Cover the outside of a 390 mm robot wheel, so that its bolts are hidden and it wipes clean. White, indoor, two per robot, 120 a year.

Heights are from the wheel's middle plane, outward.

- The rim's flat web lies at 2.5, with pilot holes for three 4.2 tapping screws at radius 54, midway between the lobes of the centre flange.
- Six bolt heads at radius 125 reach 8.5.
- The rim's lip lies at 32.5, out to radius 163. The tyre begins at radius 165.
- In the centre a metal flange, 48 across with three lobes of 20 at radius 34, stays in view and must come off without the cover.
- Three dark inlays are screwed on from behind, their middles 20 degrees anticlockwise of the lobes as seen from outside. Each takes two 2.9 screws, 112 mm out from the wheel's axis along the inlay's middle line and 24 mm to either side of that line.

It carries nothing but a careless foot.

A shallow dish suits vacuum forming: the tool is one simple block, which 120 a year can carry, and white ABS needs no paint. The sheet is 2.5 thick.

The dish touches the rim where it can be supported. Its flat centre, to radius 62, lies on the web and takes the three screws. Its edge, 328 across, rests on the lip and stops 1 short of the tyre. Between them it rises in a cone of 15 degrees, at least 12 clear of the bolt heads. The two short steps slope about 40 degrees with radii of 6, so the sheet releases easily and isn't drawn thin.

After forming, edge and centre are routed. The centre opening follows the three-lobed flange with 0.5 all round, so the wheel comes off with the cover on it. Six 3.4 holes take the inlays' screws. Besides these and the three for the rim's screws the sheet has no small holes: over the rim's plain web, where no screw or pin would use them, they would only catch dirt on a face that must wipe clean.

The part in build123d (millimetres):

```python
"""Wheel face."""

import math
from build123d import *

LEFT = (1, 0, 0)
REAR = (0, 1, 0)
UP = (0, 0, 1)
RIM_HALF_W = 30
RIM_T = 2.5
FACE_R, FACE_T, FACE_FLAT_R, FACE_SCREW_R = 164, 2.5, 62, 54
FACE_LINE = [(0, RIM_T), (FACE_FLAT_R, RIM_T), (FACE_FLAT_R + 4, 6), (144, 27), (150, RIM_HALF_W + RIM_T), (FACE_R, RIM_HALF_W + RIM_T)]
INSET_SCREWS, INSET_TURN = [(112, -24), (112, 24)], 20
STUD_R = 34
FLANGE_D = 48
FLANGE_LOBE = 20
UNDER = (Align.CENTER, Align.CENTER, Align.MAX)


def at(x, y, z, way=UP):
    """A place whose z axis points out of the face."""
    return Plane((x, y, z), x_dir=REAR if abs(way[0]) == 1 else LEFT, z_dir=way).location


def polar(radius, angle):
    return radius * math.cos(math.radians(angle)), radius * math.sin(math.radians(angle))


def ring(radius, count, z, first=0, way=UP):
    return [at(*polar(radius, first + 360 * k / count), z, way) for k in range(count)]


def within(frames, places):
    return [frame * place for frame in frames for place in places]


def deeper(places, depth):
    return [place * Pos(0, 0, -depth) for place in places]


def hole(places, d, depth, lead_in=0):
    with Locations(*places):
        Cylinder(d / 2, depth, align=UNDER, mode=Mode.SUBTRACT)
        if lead_in:
            Cone(d / 2, d / 2 + lead_in, lead_in, align=UNDER, mode=Mode.SUBTRACT)


INSETS = [Rot(0, 0, INSET_TURN + 120 * k) for k in range(3)]
FACE_SCREWS = ring(FACE_SCREW_R, 3, RIM_T + FACE_T, 60)
DISH_SLOPE = math.atan2(FACE_LINE[3][1] - FACE_LINE[2][1], FACE_LINE[3][0] - FACE_LINE[2][0])


def dish_height(radius):
    return FACE_LINE[2][1] + (radius - FACE_LINE[2][0]) * math.tan(DISH_SLOPE)


def dish_place(x, y):
    """On the back of the wheel face, square to it."""
    turn = math.degrees(math.atan2(y, x))
    return Pos(x, y, dish_height(math.hypot(x, y))) * Rot(0, 0, turn) * Rot(0, 180 - math.degrees(DISH_SLOPE), 0)


INSET_FIXINGS = [dish_place(*p) for p in INSET_SCREWS]


def trefoil(gap=0):
    with BuildSketch() as sketch:
        Circle(FLANGE_D / 2 + gap)
        with PolarLocations(STUD_R / 2, 3):
            SlotCenterToCenter(STUD_R, FLANGE_LOBE + 2 * gap)
        fillet([v for v in sketch.vertices() if abs(math.hypot(v.X, v.Y) - FLANGE_D / 2 - gap) < 0.01], 4 - gap)
    return sketch.sketch


def face_section(t=FACE_T):
    """The wheel face's section: t thick over its back."""
    with BuildLine() as back:
        FilletPolyline(*FACE_LINE, radius=6)
    line = back.wire()
    front = max((line.offset_2d(t, side=side, closed=False) for side in (Side.LEFT, Side.RIGHT)), key=lambda wire: wire.center().Y)
    return Plane.XZ * Face(Wire([*line.edges(), *front.edges(), *[Edge.make_line((r, z), (r, z + t)) for r, z in (FACE_LINE[0], FACE_LINE[-1])]]))


with BuildPart() as face:
    revolve(face_section())
    extrude(trefoil(gap=0.5), amount=10, dir=UP, mode=Mode.SUBTRACT)
    hole(FACE_SCREWS, 4.5, FACE_T)
    hole(deeper(within(INSETS, INSET_FIXINGS), -1), 3.4, FACE_T + 2)

result = face.part
```
